To get air out of a pump head, a hand-turned purge screw must sit in front of the outlet, in a block that a hollow bolt clamps on the head's flat top. The bolt is 10 mm across, with its shoulder 14 mm above that flat; it carries 1.5 mm O-rings on 7.7 mm roots, centred at 3 and 11 mm, and between them a 9 mm waist, at 4.8 to 9.2 mm, holds buffer, sodium hydroxide or ethanol at up to 5 MPa. The screw points forward and has a 90° cone from 0.8 to 5 mm across, then a 5/16-24 thread from 4.8 to 12.1 mm behind its tip, and an O-ring of 1.5 mm cord on a 6.6 mm neck, 13.1 mm from the tip, which must still seal one turn open; we need 2,400 blocks a year.

This is a plain block, 18 x 32 x 14 mm, milled from PEEK plate, which withstands the liquids. Its height is the bolt's clamping length.

The bolt's bore is reamed to 10.1 mm and squeezes the O-ring cord to 1.2 mm. A lead-in at the top lets the rings enter uncut. The lower one must then slide past the mouth of the 2 mm cross hole, though, where its cord can bulge out by the 0.3 mm that it is squeezed, and a sharp edge would nick it. A small ball cutter, let down the bore, therefore rounds that edge 0.3 mm deep, and above and below the hole it meets the bore's wall at 30°, as the lead-in does. At either side of the bore 3.95 mm of wall is left, which is thick for such a bore, so the hoop stress peaks at the bore's surface, at about 5 x (9² + 5.05²) / (9² - 5.05²) = 9.6 MPa, a tenth of PEEK's strength.

A 2 mm hole at mid height meets the bolt's waist. The screw's cone shuts its outer edge, where the pressure pushes back with only 3.14 x 5 = 16 N, little enough for fingers. The hole is just 1.95 mm long, so little liquid stands in it.

The screw's port is 16 mm deep, which puts the front face 23 mm from the bolt's axis. Its mouth is a 9 mm gland with a 20° lead-in 1.5 mm long. Shut, the O-ring sits about 3.5 mm deep; a turn brings it out by 1.06 mm, still in the straight part.

CAD program (OpenSCAD, mm):

```openscad
// Purge body.

$fn = 96;
eps = 0.01;

// the block, which the hollow bolt clamps with its port facing forward (+y)
BANJO = [18, 32, 14];
BANJO_OUT = 23;
BANJO_BORE = 10.1;
LEAD_IN = 1.2;
PURGE_DEPTH = 16;
PURGE_GLAND = [9, 4.5];
PURGE_SEAT = 2;
SEAT_ROUND = 0.3;  // on the hole's edge in the bore, which the bolt's lower O-ring slides past
GLAND_LEAD_IN = [20, 1.5];  // angle and length, ISO 3601-2; its mouth is wider than the O-ring on the purge screw

// A bore with a 60 degree lead-in for an O-ring.
function led_in(d, depth) = [
    [d + LEAD_IN, eps],
    [d + LEAD_IN, 0],
    [d, -LEAD_IN / 2 / tan(30)],
    [d, -depth - eps]
];

// A hole down into a bore whose wall lies at depth. Its edge there is rounded by r, then slopes like the bore's lead-in.
function cross_hole(d, depth, r) = concat(
    [[d, 0]],
    [for (a = [0:15:60]) [d + 2 * r * (1 - cos(a)), r * (1 - sin(a)) - depth]],
    [[d + r + 2, r * (1 - sin(60)) - tan(30) - depth]]
);

function flat_port(d, core, thread, depth) =
    [[d, 2], [d, -thread], [core, -thread], [core, -depth]];

PURGE_PORT = flat_port(7.94, 6.9, 14.2, PURGE_DEPTH);

GLAND_MOUTH = PURGE_GLAND[0] + 2 * GLAND_LEAD_IN[1] * tan(GLAND_LEAD_IN[0]);
GLAND = [
    [GLAND_MOUTH, eps],
    [GLAND_MOUTH, 0],
    [PURGE_GLAND[0], -GLAND_LEAD_IN[1]],
    [PURGE_GLAND[0], -PURGE_GLAND[1]]
];

// Revolves [diameter, z] steps about z.
module turned(steps) {
    rotate_extrude()
        polygon(concat(
            [[0, steps[0][1]]],
            [for (s = steps) [s[0] / 2, s[1]]],
            [[0, steps[len(steps) - 1][1]]]
        ));
}

// Puts z along the radius at this angle, pointing out.
module radial(angle, r, z) {
    rotate([0, 0, angle])
        translate([r, 0, z])
            rotate([0, 90, 0])
                children();
}

difference() {
    translate([-BANJO[0] / 2, BANJO_OUT - BANJO[1], 0])
        cube(BANJO);

    translate([0, 0, BANJO[2]])
        turned(led_in(BANJO_BORE, BANJO[2]));

    radial(90, BANJO_OUT, BANJO[2] / 2) {
        turned(GLAND);
        turned(PURGE_PORT);
        turned(cross_hole(PURGE_SEAT, BANJO_OUT - BANJO_BORE / 2, SEAT_ROUND));
    }
}
```
